In the tilt drive of a robot wrist, this shaft takes torque from a gear wheel and passes it to the large output wheel. Measure along its axis from the back face of the lower bearing's inner ring. The driving wheel, with a 38.00 mm bore and a keyway for a 10 × 8 × 22 key, sits from 1 to 23 mm. The output wheel has 69 teeth of module 3 with a 25° pressure angle and a profile shift of -0.35; its teeth lie from 24 to 65 mm, at 126 mm between centres. The upper bearing's back face is at 66 mm. Both bearings are tapered, 20 × 42 × 15, and face outward. An 8 mm adjusting spindle has to pass right along the axis. The torque is 196 N m rated and 391 at peak, and 520 when the brake stops the arm. It runs in oil; 800 a year.

A centre distance of 126 at module 3 leaves 15 teeth for this side, so the pinion is barely thicker at its roots than the shaft and I cut it in one piece with it. A shift of +0.35 matches the wheel and thickens the roots. The pinion is 43 long, 1 more than its mate at each end.

The material is 16MnCr5: turned, hobbed, case-hardened, then ground on the seats. The wheel's seat is ground to 38.08 for a shrink fit, so friction takes the torque, with the key behind it. The key seat runs out through the lower shoulder, which lets a square-ended key bear right to the end. On the 33 left beside it, 520 N m gives 16 × 520,000 / (π × 33³) = 74 MPa of shear.

The journals are 20.012, a light press for the inner rings, and 14 long, so they end 1 short of the bearings. A 9 bore passes the spindle with 0.5 to spare all round.

The model, in build123d:

```python
"""Second shaft. The brief's datum, the back face of the lower bearing's inner ring, is at z = -184 here; z rises toward the upper bearing."""

from math import acos, cos, pi, radians, sin, tan
from build123d import *

LEAD_IN = 0.5
SHRINK_FIT = 0.08
BEARING_FIT = 0.012
OUTPUT_MESH = (3, 15, 69, 0.35)
PRESSURE_ANGLE = {1: 20, 2: 25, 3: 25}  # by module
BACKLASH = {1: 0.06, 2: 0.04, 3: 0.04}
SECOND_TEETH_Z = (-183, -161)
LOWER_JOURNAL_Z = SECOND_TEETH_Z[0] - 1
SECOND_JOURNAL_Z = -118
SECOND_SEAT_D = 38
SHAFT_BORE = 9
SECOND_KEY = (10, 8, 5, 22)
TAPER_BEARING = (20, 42, 15)


def figure(points, plane=Plane.XY, radii=None):
    """A polygon on a plane; radii rounds the corners that it names by their index."""
    with BuildSketch(plane) as sketch:
        with BuildLine():
            Polyline(*points, close=True)
        make_face()
        for index, radius in (radii or {}).items():
            fillet(sketch.vertices().sort_by_distance((*points[index], 0))[0], radius)
    return sketch.sketch


def lathe(*points, radii=None, mode=Mode.ADD):
    """Revolves an outline of (radius, z) about z."""
    revolve(figure(points, Plane.XZ, radii), Axis.Z, mode=mode)


def discs(spots, radius, low, high, plane=Plane.XY, mode=Mode.ADD):
    with BuildSketch(plane.offset(low)) as sketch:
        with Locations(*spots):
            Circle(radius)
    extrude(sketch.sketch, high - low, dir=plane.z_dir, mode=mode)


def bore(spots, d, start, end, plane=Plane.XY, lead_in=0):
    """Round holes from start to end along the plane's normal, with a chamfer at the mouth."""
    way = 1 if end > start else -1
    mouth = [(d / 2 + lead_in, start), (d / 2, start + way * lead_in)] if lead_in else [(d / 2, start)]
    with BuildPart() as hole:
        lathe((0, start), *mouth, (d / 2, end), (0, end))
    add([plane.location * Pos(*spot) * hole.part for spot in spots], mode=Mode.SUBTRACT)


def tip_radius(module, teeth, shift=0):
    return module * (teeth / 2 + 1 + shift)


def toothed(module, teeth, shift=0, play=0):
    """A spur gear's involute outline, with a tooth on +x; it bears half of the mesh's play, and any of its own."""
    angle = radians(PRESSURE_ANGLE[module])
    base, tip, root = module * teeth / 2 * cos(angle), tip_radius(module, teeth, shift), module * (teeth / 2 - 1.25 + shift)
    start = max(base, root)

    def half_tooth(r):
        roll = acos(min(base / r, 1))
        return (pi / 2 + 2 * shift * tan(angle) - (BACKLASH[module] / 2 + play) / module) / teeth + tan(angle) - angle - tan(roll) + roll

    def spot(r, a):
        return r * cos(a), r * sin(a)

    radii = [start + (tip - start) * (k / 5) ** 1.5 for k in range(6)]
    with BuildLine() as tooth:
        for side in (1, -1):
            Spline(*[spot(r, side * half_tooth(r)) for r in radii])
            if root < start:
                Line(spot(root, side * half_tooth(start)), spot(start, side * half_tooth(start)))
        ThreePointArc(spot(tip, -half_tooth(tip)), (tip, 0), spot(tip, half_tooth(tip)))
        ThreePointArc(spot(root, half_tooth(start)), spot(root, pi / teeth), spot(root, 2 * pi / teeth - half_tooth(start)))
    return Face(Wire([edge.rotate(Axis.Z, 360 * k / teeth) for k in range(teeth) for edge in tooth.edges()]))


def teeth_between(span, module, teeth, shift=0, play=0):
    extrude(toothed(module, teeth, shift, play).moved(Pos(0, 0, span[0])), span[1] - span[0], dir=(0, 0, 1))


def key_plane(d, key, z):
    """The floor of a shaft's key seat, on its +x side."""
    return Plane((d / 2 - key[2], 0, z), x_dir=(0, 0, 1), z_dir=(1, 0, 0))


def key_seat(d, key, z, run_on=0):
    """For a key whose middle is at z; run_on opens the lower end."""
    with BuildSketch(key_plane(d, key, z - run_on / 2)) as seat:
        SlotOverall(key[3] + run_on, key[0])
    extrude(seat.sketch, key[1], mode=Mode.SUBTRACT)


def stepped(*steps):
    """A shaft's outline from (diameter, from, to) in rising z, with a lead-in at each outer corner."""
    points = [(0, steps[0][1])]
    for k, (d, low, high) in enumerate(steps):
        r = d / 2
        points += [(r - LEAD_IN, low), (r, low + LEAD_IN)] if k == 0 or steps[k - 1][0] < d - 2 * LEAD_IN else [(r, low)]
        points += [(r, high - LEAD_IN), (r - LEAD_IN, high)] if k == len(steps) - 1 or steps[k + 1][0] < d - 2 * LEAD_IN else [(r, high)]
    return [*points, (0, steps[-1][2])]


JOURNAL_D, JOURNAL_L = TAPER_BEARING[0] + BEARING_FIT, TAPER_BEARING[2] - 1
LOWER_JOURNAL = (JOURNAL_D, LOWER_JOURNAL_Z - JOURNAL_L, LOWER_JOURNAL_Z)
SECOND_SHAFT = [LOWER_JOURNAL, (SECOND_SEAT_D + SHRINK_FIT, LOWER_JOURNAL_Z, SECOND_TEETH_Z[1]),
                (2 * tip_radius(*OUTPUT_MESH[:2], OUTPUT_MESH[3]), SECOND_TEETH_Z[1], SECOND_JOURNAL_Z), (JOURNAL_D, SECOND_JOURNAL_Z, SECOND_JOURNAL_Z + JOURNAL_L)]
SECOND_KEY_SEAT = (SECOND_SEAT_D, SECOND_KEY, LOWER_JOURNAL_Z + SECOND_KEY[3] / 2)
SECOND_KEY_RUN_ON = SECOND_KEY[0] / 2 + 1


def spot(place, *point):
    return list((place * Pos(*point)).position)


steps = SECOND_SHAFT
pinion = 2
mesh = OUTPUT_MESH
seat = SECOND_KEY_SEAT
run_on = SECOND_KEY_RUN_ON

with BuildPart() as shaft:
    lathe(*stepped(*steps))
    discs([(0, 0)], steps[pinion][0], *steps[pinion][1:], mode=Mode.SUBTRACT)
    teeth_between(steps[pinion][1:], mesh[0], mesh[1], mesh[3])
    key_seat(*seat, run_on)
    bore([(0, 0)], SHAFT_BORE, steps[0][1], steps[-1][2])

result = shaft.part
```
